A toy scorpion needs a raised tail with a sting, and children will use it as a handle. Datum: the bottom of a slot in the rear edge of the toy's flat body, at half the body's thickness; x backward, z up.

- The body is a wooden plate 2 mm thick. The slot is 4.3 mm wide and opens to the rear at x 5.
- Under the plate there is free space for 28 mm forward of the datum. Above it, eyes and screws are further forward still.
- The tail may reach 75 mm back and 60 mm up.
- The toy weighs up to 1.67 N, with its centre of mass 62 mm forward of the datum. The joint must hold when the toy is held level by the tail.
- Once fitted, it stays for good.
- Indoors; 2,000 pieces a year.

The load lies in the tail's own plane, so a flat piece on edge suits it: 4 mm plywood, cut by laser, with 0.3 mm of play in the slot for glue.

A fork with a 2.3 mm gap grips the 2 mm plate ahead of the slot. The upper cheek is only 2 mm long. The lower one runs 12 mm forward, because it carries the toy when it is lifted. Its tip then pushes up with 1.67 x 62 / 12 = 8.6 N. The cheek deepens toward its root, from 1.35 to 3.85 mm, and the stress peaks near 11.5 MPa about halfway along.

Behind the plate the tail runs level, then curves up, about 55 mm back at most, to a hooked sting 50.5 mm above the datum. It stays above 5 mm deep up to the sting. The sting ends in small flats instead of points.

The model, in build123d:

```python
"""Tail, drawn flat: from the datum x runs backward and y up (the brief's z); z runs across its thickness."""

from build123d import *

PLAY = 0.3  # of the plate in the fork, for glue
BODY_T = 2
TAIL_T = 4
FORK_L, TAIL_ROOT_H = 2, 7
JAW_L, JAW_H = 12, 5  # the fork's long lower cheek carries the toy when it is lifted by the tail
TAIL_OUTLINE = [
    (-FORK_L, 0), (-JAW_L, 0), (-JAW_L, -JAW_H / 2), (0, -JAW_H), (7, -TAIL_ROOT_H / 2), (9, -2.5), (30.5, -2),
    ((42.5, 6.5), (51, 16.5)), ((55, 33), (48.5, 50.5)), (46.5, 50.5),  # outer edge
    (43, 46.5), ((39.5, 46), (37.5, 49.5)), (36, 49.5), ((39, 43), (46, 41.5)),  # sting
    ((48.5, 30), (46, 18.5)), ((38.5, 10), (28.5, TAIL_ROOT_H / 2)), (-FORK_L, TAIL_ROOT_H / 2),  # inner edge
]


def profile(outline):
    """The face inside an outline of lines and arcs."""
    with BuildSketch() as face:
        with BuildLine():
            here = outline[0]
            for step in outline[1:] + outline[:1]:
                if isinstance(step[0], tuple):
                    ThreePointArc(here, *step)
                    here = step[1]
                else:
                    Line(here, step)
                    here = step
        make_face()
    return face.sketch


with BuildPart() as tail:
    with BuildSketch():
        add(profile(TAIL_OUTLINE))
        with Locations((-JAW_L, 0)):
            Rectangle(2 * JAW_L, BODY_T + PLAY, mode=Mode.SUBTRACT)
    extrude(amount=TAIL_T / 2, both=True)

result = tail.part
```
